The middle of a four-jaw gripper needs a lid that keeps chips out of its wedge mechanism, 800 a year. Taking the housing's top face as datum, the opening is a 20 mm round hole crossed by two slots 10.4 mm wide, the mechanism comes up to 0.2 mm below the face, where the jaws' inner ends slide under the lid, and the closed jaws' finger pads start 16.5 mm from the axis and stand 1 mm high; a name plate recess between two jaws starts 17.2 mm from the axis. Fingers may reach inward over the lid, and purge air of up to 1 bar presses on it from below.

Everything has to stay below the fingers, so the lid is a flat sheet, 0.91 mm thick against the pads' 1 mm. I cut it by laser from 304 stainless and countersink it in a jig.

The outline is a 33.6 mm circle, which stays 0.4 mm clear of the name plate's recess, with four flats 32.2 mm apart that leave 0.4 mm to the closed pads.

Purge air lifts it with less than 0.1 × 887 = 89 N, so two countersunk M3 screws are ample. They sit 13.1 mm from the axis, between the slots, where the housing is solid. Their heads are 1.5 mm high, more than the sheet, so the plate has 5 mm holes with a short countersink that leaves a land of 0.3 mm, and the heads' lower ends reach into widened mouths of the housing's threads. The heads end 0.1 mm below the surface.

CAD program (FreeCAD, mm):

```python
"""Top plate."""

import math
import FreeCAD as App
import Part
from FreeCAD import Vector

JAWS = 4
POCKET_ANGLE = 45
PLATE_D, PLATE_AF, PLATE_T = 33.6, 32.2, 0.91  # stock gauge
PLATE_SCREW_HEAD = 6  # countersunk socket screw
PLATE_SCREW_R = 13.1
PLATE_HOLE_D = 5  # leaves a land under the countersink
HEAD_SUNK = 0.1  # countersunk heads lie this far under their face
JAW_ANGLES = [k * 360 / JAWS for k in range(JAWS)]
POCKET_ANGLES = [POCKET_ANGLE + a for a in JAW_ANGLES]
PLATE_SCREW_ANGLES = POCKET_ANGLES[::2]


def polar(r, angle):
    return r * math.cos(math.radians(angle)), r * math.sin(math.radians(angle))


def from_above(r, angles, z):
    return [Vector(*polar(r, a), z) for a in angles]


plate = Part.makeCylinder(PLATE_D / 2, PLATE_T).common(
    Part.makeBox(PLATE_AF, PLATE_AF, PLATE_T, Vector(-PLATE_AF / 2, -PLATE_AF / 2, 0))
)

sink_r = PLATE_SCREW_HEAD / 2 + HEAD_SUNK
for p in from_above(PLATE_SCREW_R, PLATE_SCREW_ANGLES, PLATE_T):
    hole = Part.makeCylinder(PLATE_HOLE_D / 2, PLATE_T + 2, Vector(p.x, p.y, -1))
    # 90 degree countersink: as deep as its radius
    sink = Part.makeCone(0, sink_r, sink_r, p - Vector(0, 0, sink_r))
    plate = plate.cut(hole).cut(sink)

result = plate.removeSplitter()
Part.show(result)
```
